- Fixes one side of a fan tray to the upright rail of a 19-inch cabinet.
- Datum: the rail's column of M6 holes, at the tray's mid-height. The ear's back lies on the rail.
- The tray is 2 units high, 88.9 mm with the gap to its neighbours. The standard panel edge lies 8.75 mm outside the datum.
- Rail holes lie 6.35, 22.225 and 38.1 mm above and below the datum. At the lower of two trays, another rail hides all those below it.
- The tray's front, with its grille, has M3 threads 16.05 mm inside the datum, 23 mm up and down.
- Load: the tray weighs about 2.5 kg (estimate), centred 90 mm behind its front. Each ear takes half: 12.3 N × 90 mm = 1,100 N mm.
- Fans run continuously; air up to 15 K above 22 °C.
- Two trays, left and right: 160 ears a year.

Each ear bridges 16 mm from the tray's screws to the rail and must stop the tray from nodding. It is a flat plate, laser-cut from 2.28 mm 5052-H32, tumbled and powder-coated. Without bends it can be turned over, so one piece serves left and right.

The plate measures 29.3 × 88.1 mm. It reaches the standard panel edge outside and leaves 0.8 mm to the next panel in height.

Three 10 × 7 mm slots take the rail screws, 38.1 mm below the middle and 6.35 and 38.1 mm above it. The upper tray uses all three. At the lower tray the bottom slot is hidden, and the other two still hold it 31.75 mm apart. The slots lie level, to allow for the rails' spacing.

The tray's moment pushes the ear's lower M3 screw forwards with 1,100 / 46 = 24 N. At the lower tray this screw is 29 mm below the nearest rail screw, where 19.3 mm of plate remains: 24 × 29 / (19.3 × 2.28² / 6) = 42 MPa. The M3 holes are 3.4 mm.

The part in CadQuery (millimetres):

```python
"""Fan ear, drawn for the right-hand rail; y = 0 is the middle of its thickness, and its back lies at y = 1.14."""

import cadquery as cq

PANEL = 2.28
CLEAR = {2: 2.4, 2.5: 2.9, 3: 3.4, 4: 4.5, 5: 5.5, 6: 7, 8: 9, 10: 11, 12: 14, 16: 18}  # clearance holes by thread
U = 44.45
RACK_W = 482.6
RACK_X = 465.1 / 2  # hole columns
RACK_SLOT = (10, 7)
RACK_GAP = 0.8  # between panels
FAN_EAR_SCREWS = (-38.1, 6.35, 38.1)
EAR_X, EAR_SCREW_X, EAR_SCREW_Z = 212, 216.5, (-23, 23)

slots = (
    cq.Workplane("XZ")
    .pushPoints([(0, z) for z in FAN_EAR_SCREWS])
    .slot2D(*RACK_SLOT)
    .extrude(PANEL, both=True)
)
holes = (
    cq.Workplane("XZ")
    .pushPoints([(EAR_SCREW_X - RACK_X, z) for z in EAR_SCREW_Z])
    .circle(CLEAR[3] / 2)
    .extrude(PANEL, both=True)
)
ear = (
    cq.Workplane("XZ", origin=(EAR_X - RACK_X, 0, 0))
    .box(RACK_W / 2 - EAR_X, 2 * U - RACK_GAP, PANEL, centered=(False, True, True))
    .edges("|Y")
    .fillet(1)
    .cut(slots)
    .cut(holes)
)

result = ear
```
